Body and cylinder of a miniature air gripper, 20 × 10 mm in plan. Heights run from the base.

- Base closed by a plug: 7.9 mm flange, 0.9 thick, 6.7 mm body up to 5.8, O-ring 5 × 1. A DIN 472 8 × 0.8 circlip sits at 1.0–1.8.
- Piston 5.8 mm, for a 6 mm bore; its seal groove travels between 10.2 and 13.5. Its 5.2/3.2 mm buffer ring stops at 16.0 and must not block returning air.
- Rod 2.96 mm; seal 2.8 × 1 in a 4.72 mm gland.
- Seal retainer: 5.04 mm nose, 1.5 long, pressed in; saddle 8.9 × 6.6, seated at 27.1.
- Head cap from 24.9: gap 7.0 wide, 4.7 deep; two 2 mm pins, 15.4 apart, at 27.3, tight in the cap.
- Two M3 mounting screws, 13 apart, at 21.4.
- Two M3 air fittings on one narrow side.
- Two 4 mm C-slot sensors beside a magnet at 7.2–9.0.
- 8 bar. 3,000 a year.

Sensors must read a magnet through the wall, so the body is aluminium: 6063-T6 bar, milled and anodised.

Plug seat, cylinder, rod guide and seal seat share one axis. The plug's bore is 6.8 mm up to 7.0, and the lower air drilling, at 6, opens into it, so the piston seal passes without touching the hole's edge. The upper drilling, at 15, lies above the seal's highest place. At 8 bar the 1.6 mm wall sees 0.8 × 3.4 / 1.6 = 1.7 MPa. A pocket 0.4 mm deep in the roof leads air past the seated buffer.

The rod's guide is about 7.5 mm long. Above it, a 6.92 mm tongue enters the cap, with a notch for the retainer. Its pin holes are a slip fit, since the cap does the gripping.

The sensor slots line up with the mounting screws, so they end below them. They lie only 0.1 mm under the back face, so they are drilled while the bar has extra stock there, then opened.

The part in CadQuery (millimetres):

```python
"""Housing."""

import math
import cadquery as cq

WIDTH = 20
THICK = 10
SEAM_Z = 24.9
EDGE_BREAK = 0.1
LEAD_IN = 0.3  # on the bores, the tongue and the notch
DRILL_POINT = 118
PIN_D = 2
PIN_SINK_D = 2.6
SLIP_HOLE_D = PIN_D + 0.01  # guides a pin without gripping it
PIVOT_Z = 33.8
CROSS_PIN_X, CROSS_PIN_Z = 7.7, 27.3
BORE_D = 6
ROD_BORE_D = 3
ROD_PLAY = 0.04
ROD_D = ROD_BORE_D - ROD_PLAY
OPEN_STROKE = 1.6  # swings each jaw 15 degrees out
CLOSE_STROKE = 0.2  # clamping reserve, 2 degrees past parallel
SLIDING_GLAND = 0.88  # piston and rod, squeezed 12 %: they break away below the least supply of 2.5 bar
RING_LEAD, RING_LEAD_ANGLE = 0.5, 30  # at every edge that an O-ring passes
RING_LEAD_R = RING_LEAD * math.tan(math.radians(RING_LEAD_ANGLE))
BUFFER_T = 1
NECK_L = 0.5
BEAD_L = 0.2
BEAD_H = NECK_L + BEAD_L  # under an overload the bead lands, before the buffer is crushed
CLIP_BORE_D = 8
CLIP_GROOVE_D, CLIP_GROOVE_W = 8.4, 0.9
CLIP_T = 0.8
CLIP_Z = 1
PLUG_Z = CLIP_Z + CLIP_T
PLUG_FLANGE_H = 0.9
PLUG_END_PLAY = 0.15  # room for the circlip to spring into its groove; the air then holds the plug down on it
PLUG_BORE_D = 6.8  # wider than the piston's seal, which passes the lower airway without touching it
PLUG_H = 4
PLUG_RECESS_H = 0.7
PISTON_GAP = 0.4  # the piston never meets the plug, so the air reaches its whole face
PISTON_Z = PLUG_Z + PLUG_H - PLUG_RECESS_H + PISTON_GAP + CLOSE_STROKE
PISTON_DECK_Z = 7.7
PISTON_H = PISTON_DECK_Z + BEAD_H
CORNER_R = 1
MOUNT_X, MOUNT_Z = 6.5, 21.4
M3_D = 3
M3_CORE_D = 2.5
M3_SINK_D = 3.3
TONGUE_GAP, TONGUE_PLAY, TONGUE_H = 7, 0.08, 4.5  # stepped joint with the cap; the coats and the pressed retainer swell the tongue
TONGUE_T = TONGUE_GAP - TONGUE_PLAY
HOUSING_H = SEAM_Z + TONGUE_H
LEDGE_Z = SEAM_Z - 0.05  # the cross pins set the cap's height, just clear of these ledges
PLUG_SEAT_Z = PLUG_Z + PLUG_FLANGE_H + PLUG_END_PLAY
BORE_Z = 7  # the sealing bore begins above the lower airway
ROOF_Z = PISTON_Z + PISTON_DECK_Z + BUFFER_T + OPEN_STROKE  # ends the opening stroke
REAM_RUNOUT, BORE_DRILL_D = 0.5, 5.8  # the end of the bore stays as drilled
GUIDE_MOUTH_D = 3.2
BYPASS_D, BYPASS_X, BYPASS_DEPTH = 1.5, 2.1, 0.4  # pocket in the roof: closing air gets past the seated buffer to the whole rod side
PORT_Y, PORT_ZS = -1.6, (6, 15)  # the lower port opens, the upper one closes; no seal crosses either airway
PORT_TAP_DEPTH, PORT_DRILL_DEPTH = 4, 5
AIRWAY_D = 0.6  # throttles the stroke
C_SLOT_D, C_SLOT_MOUTH = 4.2, 3  # C-slot for 4 mm round cylinder sensors
C_SLOT_X, C_SLOT_Y, C_SLOT_L, C_SLOT_MOUTH_DEPTH = 6.5, 2.8, 17.5, 1.2  # ends under the mounting threads
C_SLOT_POINT = 140
ROD_Z = PISTON_Z + PISTON_H
ROD_PIN_Z = PIVOT_Z - ROD_Z
FORK_Z = ROD_PIN_Z - 4.5
CLOSE_BUFFER_Z = ROD_Z + FORK_Z - BUFFER_T
CLOSE_STOP_Z = CLOSE_BUFFER_Z - CLOSE_STROKE
NOTCH_W = 9
RETAINER_FLOOR = 1
NOTCH_Z = CLOSE_STOP_Z - RETAINER_FLOOR
SEAL_SEAT_D, SEAL_SEAT_H = ROD_D + 2 * SLIDING_GLAND, 1.4
NOSE_SEAT_D = 5
NOSE_SEAT_H = 1.3
SEAL_LEAD = (NOSE_SEAT_D - SEAL_SEAT_D) / 2 / math.tan(math.radians(RING_LEAD_ANGLE))
RETAINER_NOSE_L = 1.5
SEAL_SEAT_Z = NOTCH_Z - RETAINER_NOSE_L - SEAL_SEAT_H  # the rod guide runs from the bore's roof up to here
ON_BASE = (True, True, False)
FRONT = cq.Plane(origin=(0, -THICK / 2, 0), xDir=(1, 0, 0), normal=(0, -1, 0))
BACK = cq.Plane(origin=(0, THICK / 2, 0), xDir=(-1, 0, 0), normal=(0, 1, 0))


def point_length(d, angle=DRILL_POINT):
    return d / 2 / math.tan(math.radians(angle / 2))


def pair(x, y):
    return [(-x, y), (x, y)]


housing = (
    cq.Workplane("XY")
    .box(WIDTH, THICK, LEDGE_Z, centered=ON_BASE)
    .edges("|Z").fillet(CORNER_R)
    .faces("<Z").edges().chamfer(EDGE_BREAK)
)

# tongue for the cap
tongue = (
    cq.Workplane("XY", origin=(0, 0, LEDGE_Z))
    .box(WIDTH, TONGUE_T, HOUSING_H - LEDGE_Z, centered=ON_BASE)
    .faces(">Z").edges("|X").chamfer(LEAD_IN)
)
housing = housing.union(tongue)

# notch for the seal retainer, with a flared mouth
notch = (
    cq.Workplane("XZ")
    .polyline([
        (-NOTCH_W / 2, NOTCH_Z), (NOTCH_W / 2, NOTCH_Z), (NOTCH_W / 2, HOUSING_H - LEAD_IN),
        (NOTCH_W / 2 + LEAD_IN, HOUSING_H), (-NOTCH_W / 2 - LEAD_IN, HOUSING_H), (-NOTCH_W / 2, HOUSING_H - LEAD_IN),
    ])
    .close()
    .extrude(THICK / 2, both=True)
)
housing = housing.cut(notch)

# circlip groove, plug seat, cylinder bore, rod guide, and the seats of seal and retainer, all on one axis
bore = (
    cq.Workplane("XZ")
    .polyline([
        (0, 0), (CLIP_BORE_D / 2 + LEAD_IN, 0), (CLIP_BORE_D / 2, LEAD_IN),
        (CLIP_BORE_D / 2, CLIP_Z), (CLIP_GROOVE_D / 2, CLIP_Z),
        (CLIP_GROOVE_D / 2, CLIP_Z + CLIP_GROOVE_W), (CLIP_BORE_D / 2, CLIP_Z + CLIP_GROOVE_W), (CLIP_BORE_D / 2, PLUG_SEAT_Z),
        (PLUG_BORE_D / 2 + RING_LEAD_R, PLUG_SEAT_Z), (PLUG_BORE_D / 2, PLUG_SEAT_Z + RING_LEAD), (PLUG_BORE_D / 2, BORE_Z),
        (BORE_D / 2 + RING_LEAD_R, BORE_Z), (BORE_D / 2, BORE_Z + RING_LEAD),
        (BORE_D / 2, ROOF_Z - REAM_RUNOUT), (BORE_DRILL_D / 2, ROOF_Z - REAM_RUNOUT), (BORE_DRILL_D / 2, ROOF_Z),
        (GUIDE_MOUTH_D / 2, ROOF_Z), (ROD_BORE_D / 2, ROOF_Z + point_length(GUIDE_MOUTH_D - ROD_BORE_D)),
        (ROD_BORE_D / 2, SEAL_SEAT_Z - LEAD_IN), (ROD_BORE_D / 2 + LEAD_IN, SEAL_SEAT_Z),
        (SEAL_SEAT_D / 2, SEAL_SEAT_Z), (SEAL_SEAT_D / 2, NOTCH_Z - NOSE_SEAT_H - SEAL_LEAD), (NOSE_SEAT_D / 2, NOTCH_Z - NOSE_SEAT_H),
        (NOSE_SEAT_D / 2, NOTCH_Z - RING_LEAD + SEAL_LEAD), (SEAL_SEAT_D / 2 + RING_LEAD_R, NOTCH_Z), (0, NOTCH_Z),
    ])
    .close()
    .revolve(360, (0, 0, 0), (0, 1, 0))
)
housing = housing.cut(bore)

# air bypass across the opening buffer's seat
bypass = cq.Workplane("XY", origin=(BYPASS_X, 0, ROOF_Z)).circle(BYPASS_D / 2).extrude(BYPASS_DEPTH)
housing = housing.cut(bypass)

# mounting threads and cross pin holes, countersunk from both faces; the pins are tight only in the cap
for face in (FRONT, BACK):
    housing = (
        housing
        .copyWorkplane(cq.Workplane(face))
        .pushPoints(pair(MOUNT_X, MOUNT_Z))
        .cskHole(M3_D, M3_SINK_D, 90)
        .copyWorkplane(cq.Workplane(face).workplane(offset=(TONGUE_T - THICK) / 2))
        .pushPoints(pair(CROSS_PIN_X, CROSS_PIN_Z))
        .cskHole(SLIP_HOLE_D, PIN_SINK_D, 90)
    )

# air ports, each with a fine drilling into its end of the bore
side = WIDTH / 2
for z in PORT_ZS:
    port = (
        cq.Workplane("XY", origin=(0, PORT_Y, z))
        .polyline([
            (0, 0), (side, 0), (side, M3_SINK_D / 2), (side - (M3_SINK_D - M3_D) / 2, M3_D / 2),
            (side - PORT_TAP_DEPTH, M3_D / 2), (side - PORT_TAP_DEPTH, M3_CORE_D / 2), (side - PORT_DRILL_DEPTH, M3_CORE_D / 2),
            (side - PORT_DRILL_DEPTH - point_length(M3_CORE_D - AIRWAY_D), AIRWAY_D / 2), (0, AIRWAY_D / 2),
        ])
        .close()
        .revolve(360, (0, 0, 0), (1, 0, 0))
    )
    housing = housing.cut(port)

# sensor slots in the back, open at the base
for x, y in pair(C_SLOT_X, C_SLOT_Y):
    slot = (
        cq.Workplane("XZ", origin=(x, y, 0))
        .polyline([
            (0, 0), (C_SLOT_D / 2, 0), (C_SLOT_D / 2, C_SLOT_L),
            (0, C_SLOT_L + point_length(C_SLOT_D, C_SLOT_POINT)),
        ])
        .close()
        .revolve(360, (0, 0, 0), (0, 1, 0))
    )
    housing = housing.cut(slot)
mouths = (
    cq.Workplane(BACK)
    .pushPoints(pair(C_SLOT_X, 0))
    .slot2D(2 * C_SLOT_L + C_SLOT_MOUTH, C_SLOT_MOUTH, 90)
    .extrude(-C_SLOT_MOUTH_DEPTH)
)
housing = housing.cut(mouths)

result = housing
```
